A serving robot carries its upper trays on one column at the front. This part joins that column to the chassis. Datum: base centre, y rearward, z = 0 on top of a 5 mm aluminium plate.

The column is 94 × 40 mm, centred at (0, −216), with M6 screw ports in its lower end at x = ±38.5, y = −226.5 and −205.5. Two loaded shelves pull with 235 N at y = −7.

Below are posts with M8 threads at (±80, −114), M6 nuts at (±26, −38) and 5 mm dowels standing up at (±52, −98). A cable bundle comes up through a slot in the plate, 26 mm wide, from y = −98 to −54, and must run forward into the hollow column.

A cover lies 13 mm above the plate. Its 9 mm bosses stand on the plate at (±84, −152). We need 1,000 a year.

The column stands about 100 mm ahead of the nearest posts, so this part works in bending. A flat plate fits under the cover and still leaves room for screw heads. I cut it by laser from 8 mm S355, drill the holes and zinc plate it.

The cables need a way forward, so a 26 mm slot runs from y = −228 to −54. Behind the column that leaves 104 − 26 = 78 mm of width. There 235 N × 189 mm = 44 N m, over 78 × 8²/6 = 832 mm³, gives 53 MPa. The rest of the strength is reserve for knocks.

From the column the plate widens to 188 mm at the posts, along a slanted edge that passes the cover's bosses by about 1.4 mm. A narrower tail reaches the two M6 nuts.

The column's screws come from below and must lie flush on the chassis plate, so their holes are countersunk to 13.6 mm. Dowel holes of 5.1 mm let the foot slide down over the dowels.

CAD program (OpenSCAD, mm):

```openscad
// Column foot.

$fn = 96;
eps = 0.01;

SIDES = [1, -1];  // the robot faces -y, so +x is its left
CLEAR_6 = 6.6;
CLEAR_8 = 9;

function pair(x, y) = [[x, y], [-x, y]];
function four(x, y, cx = 0, cy = 0) =
    [for (j = [-1, 1], i = SIDES) [cx + i * x, cy + j * y]];
function symmetric(points) =
    concat(points, [for (i = [len(points) - 1 : -1 : 0]) [-points[i][0], points[i][1]]]);

FRONT_POSTS = pair(80, -114);
RISER_W = 26;
DOWEL_SLIP = 5.1;
COLUMN_Y = -216;
PORTS = four(38.5, 10.5, cy = COLUMN_Y);
FOOT_T = 8;
FOOT_SLOT = [-228, -54];
SINK_D = 13.6;
FOOT_OUTLINE = [[52, -237], [52, -190], [94, -126], [94, -100], [42, -86], [42, -22]];
FOOT_TAIL = pair(26, -38);
DOWELS = pair(52, -98);
CORNER_R = 6;

module at(places) {
    for (p = places) translate(p) children();
}

// Rounds the outer corners of a flat shape.
module round_outer(r) {
    offset(r = r) offset(delta = -r) children();
}

// Rounds the inner corners of a flat shape.
module round_inner(r) {
    offset(r = -r) offset(delta = r) children();
}

module foot_profile() {
    difference() {
        round_outer(CORNER_R) round_inner(CORNER_R)
            polygon(symmetric(FOOT_OUTLINE));
        translate([0, (FOOT_SLOT[0] + FOOT_SLOT[1]) / 2])
            round_outer(CORNER_R)
                square([RISER_W, FOOT_SLOT[1] - FOOT_SLOT[0]], center = true);
        at(FRONT_POSTS) circle(d = CLEAR_8);
        at(FOOT_TAIL) circle(d = CLEAR_6);
        at(DOWELS) circle(d = DOWEL_SLIP);
        at(PORTS) circle(d = CLEAR_6);
    }
}

// A 90 degree countersink, open at the underside.
module countersink() {
    translate([0, 0, -eps])
        cylinder(h = SINK_D / 2 + eps, r1 = SINK_D / 2 + eps, r2 = 0);
}

module foot() {
    difference() {
        linear_extrude(FOOT_T) foot_profile();
        at(PORTS) countersink();
    }
}

foot();
```
